A window for the cyan heading light in the right nose tip of a small quadcopter. Datum: x right of the centre line, y forward from the rotors' centre, z up from the floor.

- Shell: a notch open to the front, above and below, with rear corners at (8.8, 53.1) and (12.4, 54.5), rounded R0.7, and sides running straight forward from them. It widens downward by 0.6° a side.
- The shell's skin must run on across the notch: a back at about z 31.7, chamfered down toward the outside, rounded R4.5 into a nose arc of R35 about (0, 25.2).
- Behind the notch the shell's roof is 1 mm thick and free underneath from x 9.3.
- Lower hull: edge at z 24.
- Light board: 2.8 wide about x 10.7, y 54.7 to 55.7, top at z 28.5; its lamp needs 0.9 in front.
- The lens goes in from below, and must survive nose-first bumps.

200,000 a year.

The nose meets walls, so the lens is polycarbonate, tinted cyan, and solid in front of the lamp: about 2 mm from the lamp's room at y 56.6 to the nose arc, thinning to 1.0 at the lower outer corner. Its outside carries on the shell's skin, and its sides keep 0.12 from the notch.

Below and behind, it is cut out up to z 28.9, which clears the board by 0.4 and gives the lamp its 0.9. The front of that hollow leans by 4.5°, where the mould's halves close on each other.

The notch alone offers little area to hold it. A tab 1.4 wide therefore runs 1.4 back past the lens's own inner corner, 1.2 past the notch's, and lies under the shell's roof, with 0.03 for cement. It also stops the lens from being pushed up through the notch. The gate goes on the tab's free end, out of sight.

The model, in CadQuery:

```python
"""Right light lens, in its place on the quadcopter. The frame is the brief's shell, and the belly its lower hull."""

import math
import cadquery as cq

WALL = 1.0
DRAFT = 1.0
LEAST_DRAFT = 0.6  # on the sides of the fork, the notch and the lens
SHUT_OFF = 4  # least lean of the edges along which cavity and core close on each other
FAR = 90  # beyond every piece
Z_TILT = 24
Z_TOP = 36
ARCH_R = 500
ARCH_Y = -4
NOSE_SECTION = ((10.7, -0.82), (13.0, -2.9), (13.15, -4.9), (13.55, -30))  # half width, and height under the back
SHOULDER_Y = (27, 31)  # where the one section grows into the other
SHOULDER_COVE = 1.5
NOSE_Y, NOSE_R, NOSE_ROUND = 60.2, 35, 4.5
LENS_PLAN = ((8.9, 53.3), (12.25, 54.6))  # its inner and outer rear corners
LENS_ROOM = (56.6, 28.9)
LENS_TAB_X = (9.3, 10.7)
LENS_TAB = 1.4


def tan(degrees):
    return math.tan(math.radians(degrees))


def polar(centre, radius, degrees):
    return (centre[0] + radius * math.cos(math.radians(degrees)), centre[1] + radius * math.sin(math.radians(degrees)))


def span(x0, x1, y0, y1, z0, z1):
    """A block between two corners."""
    return cq.Workplane(origin=(x0, y0, z0)).box(x1 - x0, y1 - y0, z1 - z0, centered=False)


def inset(points, distance):
    """The corners of a polyline that runs this far to the right of the given one."""
    rights = [cq.Vector(b[1] - a[1], a[0] - b[0]).normalized() for a, b in zip(points, points[1:])]
    pairs = zip(rights[:1] + rights, rights + rights[-1:])
    return [(cq.Vector(*p) + (m + n) * (distance / (1 + m.dot(n)))).toTuple()[:2] for p, (m, n) in zip(points, pairs)]


def on_arch(section, y):
    """A section of the fuselage, stood square to its back at y."""
    angle = math.asin((y - ARCH_Y) / ARCH_R)
    s, c = math.sin(angle), math.cos(angle)
    plane = cq.Plane((0, ARCH_Y + ARCH_R * s, Z_TOP - ARCH_R + ARCH_R * c), (1, 0, 0), (0, -c, s))
    return section.moved(cq.Location(plane))


def along_arch(section, y0, y1):
    return [on_arch(section, y) for y in (y0, (y0 + y1) / 2, y1)]


def fuselage_section(corners, wall):
    side = inset([(0, -corners[0][1]), *corners], wall)[1:]
    other = [(-x, z) for x, z in side]
    section = cq.Sketch().arc(other[0], (0, -wall), side[0])
    for point in [*side[1:], *other[:0:-1]]:
        section = section.segment(point)
    section = section.close().assemble()
    if wall >= WALL:  # coves inside the shoulders
        section = section.vertices(">>Y or >>Y[-2]").fillet(SHOULDER_COVE)
    return section


def fuselage_nose(wall=0.0):
    """The fuselage's nose above Z_TILT, solid; with a wall, the room in it."""
    high = Z_TOP + 1
    section = fuselage_section(NOSE_SECTION, wall)
    hull = cq.Workplane().placeSketch(*along_arch(section, SHOULDER_Y[1], NOSE_Y + 6)).loft()
    plan = (
        cq.Workplane(origin=(0, NOSE_Y - NOSE_R, Z_TILT))
        .circle(NOSE_R - wall)
        .extrude(high - Z_TILT, taper=DRAFT)
    )
    # round over the cheeks' tips
    centre = (NOSE_Y - NOSE_ROUND + 0.1, Z_TOP - (NOSE_Y - NOSE_ROUND - ARCH_Y) ** 2 / (2 * ARCH_R) - NOSE_ROUND)
    arc = [polar(centre, NOSE_ROUND - wall, a) for a in (0, 45, 90)]
    tip = (
        cq.Workplane("YZ")
        .moveTo(*arc[0])
        .threePointArc(arc[1], arc[2])
        .lineTo(arc[2][0], high)
        .lineTo(NOSE_Y + 3, high)
        .lineTo(NOSE_Y + 3, arc[0][1])
        .close()
        .revolve(360, (NOSE_Y - NOSE_R, 0), (NOSE_Y - NOSE_R, 1))
    )
    return hull.intersect(plan).cut(tip)


def lens_window():
    """The lens's outline in the cheek's tip; it widens downward."""
    plans = []
    for z in (Z_TILT - 0.5, Z_TOP):
        grown = ((Z_TILT + Z_TOP) / 2 - z) * tan(LEAST_DRAFT)
        inner, outer = LENS_PLAN
        corners = inset([(outer[0], NOSE_Y + 2), outer, inner, (inner[0], NOSE_Y + 2)], -grown)
        plan = cq.Sketch().polygon([*corners, corners[0]]).vertices("not >Y").fillet(0.6 + grown)
        plans.append(plan.moved(cq.Location(cq.Vector(0, 0, z))))
    return cq.Workplane().placeSketch(*plans).loft(ruled=True)


def lamp_room():
    front, roof = LENS_ROOM
    low = Z_TILT - 2 * LENS_TAB
    return (
        cq.Workplane("YZ")
        .polyline([(-FAR, low), (front + (roof - low) * tan(SHUT_OFF), low), (front, roof - 0.8), (front - 0.8, roof), (-FAR, roof)])
        .close()
        .extrude(FAR, both=True)
    )


def make_right_lens():
    lens = fuselage_nose().intersect(lens_window())
    # a tab lies under the frame's roof, and is cemented there
    tab = fuselage_nose(WALL + 0.03).intersect(
        span(*LENS_TAB_X, LENS_PLAN[0][1] - LENS_TAB, LENS_ROOM[0], LENS_ROOM[1] - 1, Z_TOP)
    )
    return lens.union(tab).cut(lamp_room())


result = make_right_lens()
```
